This fork joins the rear cap of a 100 mm air cylinder to a swinging pivot. Heights are from the cap's face, and widths from the cylinder's axis.

- Cap: up to 115 mm square, not to be overhung; spigot 55 mm across, 4 high; four M10 threads, 16 deep, on an 89 mm square.
- Screws: M10 x 20, heads 16 across and 10 high, 8 mm key. They must engage 10 to 15 mm.
- Two bushes, 23 mm outside and 25 long, pressed into 23 H7 on a cross axis at height 41. Inner ends lie 30.05 mm out, flush with the fork's cheeks. Outer ends take the pin's retainers, 27 mm across, and must stand clear of the fork.
- Between the cheeks: an eye up to 60 mm wide, needing 25 mm clear beneath the axis.
- Fork ends: within 21 mm of the cross axis.
- Load, shared by the bushes: 7,069 N towards the cap, 6,625 N away.
- Mass: 500 g at most.
- 10,000 a year, used at -10 to +60 °C.

At 10,000 a year a die pays, so I cast the fork in aluminium A380 and machine only the faces that fit. Solid, it would weigh about 610 g, so it is cored from the back to about 420 g, with a 4 mm skin over the plate's pockets and draft on the cores.

The plate is 112 mm square and 14 thick, which leaves 27 mm under the axis. Counterbores 6 deep leave 8 mm under the heads, so the screws engage 12 mm. The recess is 5 deep for the 4 mm spigot.

Pull has to cross from the lugs to the screws. The flanks slope at 15° to bring each lug's toe nearer its screw, and solid plate between two small cores carries the force on.

The lugs are 24.75 mm thick, so from a plain cheek a 25 mm bush would stand 0.25 proud outside. The shortest bush, at 24.75, would only come level, and its retainer would rub on the fork. So each outer cheek is spot-faced round its seat, 30 mm across and 0.3 deep, which puts that face 24.45 from the inner cheek. The shortest bush then stands 0.3 proud, and a 25 mm one 0.55, which keeps the retainer off the aluminium. Each seat has a 30° lead-in on that side for pressing. The lug tops have a 19.5 mm radius.

The model, in CadQuery:

```python
"""Body. The letters TG, FL, MR, CB and UB in the comments are dimensions in ISO 15552."""

import math
import cadquery as cq

PLATE = 112
PLATE_T = 14
PLATE_CORNER_R = 13
PLATE_EDGE_R = 1.5
PLATE_DRAFT = 1.5
SCREW_SQUARE = 89  # TG
SCREW_HOLE = 11
SEAT_D = 18
SEAT_DEPTH = 6  # the kit's screws reach 12 into the cap's 16 of thread
SEAT_CHAMFER = 0.15  # clears the radius under a screw's head
RECESS_D = 55  # H11, takes the spigot of the rear cap
RECESS_DEPTH = 5
BACK_CHAMFER = 0.5
DIE_MARK_D = 8
DIE_MARK_DEPTH = 0.3
DIE_MARK_PITCH = (28, 40)
GAP = 60.1  # CB 60 H14: the inner cheeks are milled square from drafted stock
OVER_LUGS = 109.6  # UB 110 h14: the outer cheeks are cast against side slides, so need no draft
PIVOT_Z = 41  # FL
LUG_T = (OVER_LUGS - GAP) / 2
LUG_X = (OVER_LUGS + GAP) / 4
LUG_R = 19.5  # MR
LUG_FLANK = 15  # degrees from upright
LUG_EDGE_R = 2
LUG_ROOT_R = 1.5
WALL = 4
RIM = 6
RIB = 5
RIB_PITCH = (GAP + RIB) / 4
POCKET_DEPTH = PLATE_T - WALL
POCKET_CORNER_R = 2.2
POCKET_FILLET = 1.5
POCKET_DRAFT = 3
CENTRE_POCKET_D = 54.4
LUG_RIB = 3  # at the back; the draft thickens it toward the bush
LUG_POCKET_W = LUG_T - 2 * WALL
LUG_POCKET_END = 24  # the flank's wall runs on down to the back and the screw boss
LUG_POCKET_DEPTH = 35
LUG_POCKET_DRAFT = 2
TOE_CORE_D = 6  # two under each toe of a lug; the solid plate between them leads the pull to the screw
TOE_CORE_DEPTH = 8
TOE_CORE_DRAFT = 4
TOE_CORE_PITCH = (12, 62)
BUSH_OD = 23
MOUTH_D = BUSH_OD + 0.8  # the seat's lead-in
MOUTH_ANGLE = 30
SPOT_D = 30  # clears the pin's retainers, 27 across
SPOT_DEPTH = 0.3  # the shortest bush, 24.75, stands this far proud


def tan(degrees):
    return math.tan(math.radians(degrees))


def flank(z):
    """Half the width of a lug at height z."""
    return LUG_R / math.cos(math.radians(LUG_FLANK)) + (PIVOT_Z - z) * tan(LUG_FLANK)


def lug_outline(foot):
    """A round top on sloping flanks, down to the height foot."""
    shoulder_y = LUG_R * math.cos(math.radians(LUG_FLANK))
    shoulder_z = PIVOT_Z + LUG_R * math.sin(math.radians(LUG_FLANK))
    return (
        cq.Workplane("YZ", origin=(LUG_X, 0, 0))
        .moveTo(shoulder_y, shoulder_z)
        .threePointArc((0, PIVOT_Z + LUG_R), (-shoulder_y, shoulder_z))
        .lineTo(-flank(foot), foot)
        .lineTo(flank(foot), foot)
        .close()
    )


def lug():
    """The lug on the +x side."""
    return (
        lug_outline(PLATE_T)
        .extrude(LUG_T / 2, both=True)
        .faces("<X or >X")
        .edges("not <Z")
        .fillet(LUG_EDGE_R)
    )


def lug_pockets():
    """The two pockets in that lug, which leave a boss round the bush and a rib under it, and the cores under its toes."""
    top = LUG_POCKET_DEPTH
    boss = (
        cq.Workplane("YZ", origin=(LUG_X, 0, PIVOT_Z))
        .circle(BUSH_OD / 2 + WALL)
        .extrude(2 * LUG_T, both=True)
    )
    foot_x = LUG_POCKET_W / 2
    head_x = foot_x - PIVOT_Z * tan(LUG_POCKET_DRAFT)
    drafted = (
        cq.Workplane("XZ", origin=(LUG_X, 0, 0))
        .polyline([(-foot_x, 0), (foot_x, 0), (head_x, PIVOT_Z), (-head_x, PIVOT_Z)])
        .close()
        .extrude(PLATE / 2, both=True)
    )
    pockets = (
        cq.Workplane("YZ", origin=(LUG_X, 0, 0))
        .polyline([
            (LUG_RIB / 2, 0),
            (LUG_POCKET_END, 0),
            (flank(top) - WALL, top),
            (LUG_RIB / 2 + top * tan(LUG_POCKET_DRAFT), top),
        ])
        .close()
        .extrude(LUG_T, both=True)
        .cut(boss)
        .intersect(drafted)
        .edges("not <Z")
        .fillet(POCKET_FILLET)
        .mirror("XZ", union=True)
    )
    toe_cores = (
        cq.Workplane("XY", origin=(LUG_X, 0, 0))
        .rarray(*TOE_CORE_PITCH, 2, 2)
        .circle(TOE_CORE_D / 2)
        .extrude(TOE_CORE_DEPTH, taper=TOE_CORE_DRAFT)
        .faces(">Z")
        .edges()
        .fillet(POCKET_FILLET)
    )
    return pockets.union(toe_cores)


def plate_pockets():
    """The pockets in the plate, which leave a rim, the screw bosses, a ring round the recess and ribs that tie them."""
    outline = (
        cq.Sketch()
        .rect(GAP, PLATE - 2 * RIM)
        .circle(CENTRE_POCKET_D / 2 + WALL, mode="s")
        .rarray(RIB_PITCH, 1, 3, 1)
        .rect(RIB, PLATE, mode="s")
        .reset()
        .vertices()
        .fillet(POCKET_CORNER_R)
        .reset()
        .circle(CENTRE_POCKET_D / 2)
    )
    return (
        cq.Workplane("XY")
        .placeSketch(outline)
        .extrude(POCKET_DEPTH, taper=POCKET_DRAFT)
        .faces(">Z")
        .edges()
        .fillet(POCKET_FILLET)
    )


def casting():
    """The body without its holes and machining stock."""
    # The lugs blend into a slab, which is then trimmed to the plate's outline
    part = cq.Workplane("XY").box(2 * PLATE, 2 * PLATE, PLATE_T, centered=(True, True, False))
    for angle in (0, 180):
        part = part.union(lug().rotate((0, 0, 0), (0, 0, 1), angle))
    part = part.edges(
        cq.selectors.BoxSelector(
            (-PLATE / 2, -PLATE / 2, PLATE_T - 1), (PLATE / 2, PLATE / 2, PLATE_T + 1)
        )
    ).fillet(LUG_ROOT_R)
    outline = cq.Sketch().rect(PLATE, PLATE).vertices().fillet(PLATE_CORNER_R)
    plate = cq.Workplane("XY").placeSketch(outline).extrude(PIVOT_Z, taper=PLATE_DRAFT)
    surround = (
        cq.Workplane("XY")
        .box(2 * PLATE, 2 * PLATE, PLATE_T + 2 * LUG_ROOT_R, centered=(True, True, False))
        .cut(plate)
    )
    part = (
        part.cut(surround)
        .faces(cq.selectors.BoxSelector((-PLATE, -PLATE, 1), (PLATE, PLATE, PLATE_T - 1)))
        .edges(cq.selectors.BoxSelector((-PLATE, -PLATE, PLATE_T - 1), (PLATE, PLATE, PIVOT_Z)))
        .fillet(PLATE_EDGE_R)
    )
    # Round die marks
    part = (
        part.copyWorkplane(cq.Workplane("XY", origin=(0, 0, PLATE_T)))
        .rarray(*DIE_MARK_PITCH, 2, 2)
        .hole(DIE_MARK_D, DIE_MARK_DEPTH)
    )
    # Coring
    part = part.cut(plate_pockets())
    for angle in (0, 180):
        part = part.cut(lug_pockets().rotate((0, 0, 0), (0, 0, 1), angle))
    return part


# Recess and screw holes, from the back
body = (
    casting()
    .copyWorkplane(cq.Workplane("YX"))
    .hole(RECESS_D, RECESS_DEPTH)
    .cut(cq.Workplane(obj=cq.Solid.makeCone(RECESS_D / 2 + BACK_CHAMFER, RECESS_D / 2, BACK_CHAMFER)))
    .copyWorkplane(cq.Workplane("YX"))
    .rarray(SCREW_SQUARE, SCREW_SQUARE, 2, 2)
    .cskHole(SCREW_HOLE, SCREW_HOLE + 2 * BACK_CHAMFER, 90, PLATE_T)
)

# Counterbored screw seats
body = (
    body.copyWorkplane(cq.Workplane("XY", origin=(0, 0, PLATE_T)))
    .rarray(SCREW_SQUARE, SCREW_SQUARE, 2, 2)
    .hole(SEAT_D, SEAT_DEPTH)
    .edges("%CIRCLE")
    .filter(
        lambda e: abs(e.Center().z - (PLATE_T - SEAT_DEPTH)) < 0.01
        and abs(e.radius() - SCREW_HOLE / 2) < 0.01
    )
    .chamfer(SEAT_CHAMFER)
)

# Bush seats, in line, each with a spot-face on the outer cheek and a lead-in from there
for plane, x in (("YZ", OVER_LUGS / 2), ("ZY", -OVER_LUGS / 2)):
    cheek = cq.Workplane(plane, origin=(x, 0, PIVOT_Z))
    body = (
        body.copyWorkplane(cheek)
        .hole(SPOT_D, SPOT_DEPTH)
        .copyWorkplane(cheek.workplane(offset=-SPOT_DEPTH))
        .cskHole(BUSH_OD, MOUTH_D, 2 * MOUTH_ANGLE, LUG_T)
    )

result = body
```
